Each propeller shaft of a small boat runs in two of these plain bearings, one at each end of a greased brass tube, which makes 600 a year. The bearing sits in a bore 6 mm across and 9 mm deep and carries a 4 mm stainless shaft at 6,000 rpm; at the aft end, where the tube is 8 mm across outside, a turning 4.3 x 9 mm brass washer presses up to 29 N of thrust against it, and at the fore end a 10 mm counterbore leaves 1.5 mm between the bore's mouth and a lip seal. Lake water reaches the aft end, and a repair shop must be able to draw a worn bearing.

Water, grease and a stainless shaft suit phosphor bronze. The bush is turned and reamed in one chucking, so that the bore runs true to the outside.

The bore is 4.03 mm, which leaves 0.03 mm for grease. The body is 8 mm long in a 9 mm bore, so it always seats on its flange. Its outside is 5.96 mm: the 0.04 mm gap is for a retaining compound that lets go when the bush is drawn, where a press fit would close the bore. A short taper at the tip guides it in.

The flange takes the thrust. At 7.8 mm across it stays within the 8 mm tube, and it bears on about 33 mm² of washer: 29 / 33 = 0.9 MPa. At 1 mm thick it still leaves 0.5 mm to the lip seal, so one bush serves both ends.

CAD program (OpenSCAD, mm):

```openscad
// Bush.

$fn = 96;

bush_d = 6;
bush_l = 8;
bush_flange = 1;
bush_rim = 7.8;
bush_bore = 4.03;

bush = [
    [bush_d - 0.6, 0],
    [bush_d - 0.04, 0.5],
    [bush_d - 0.04, bush_l],
    [bush_rim, bush_l],
    [bush_rim, bush_l + bush_flange]
];

// Half section through the z axis from [diameter, z] points.
module section(profile) {
    polygon([for (p = profile) [p[0] / 2, p[1]]]);
}

rotate_extrude()
    section(concat(bush, [[bush_bore, bush_l + bush_flange], [bush_bore, 0]]));
```
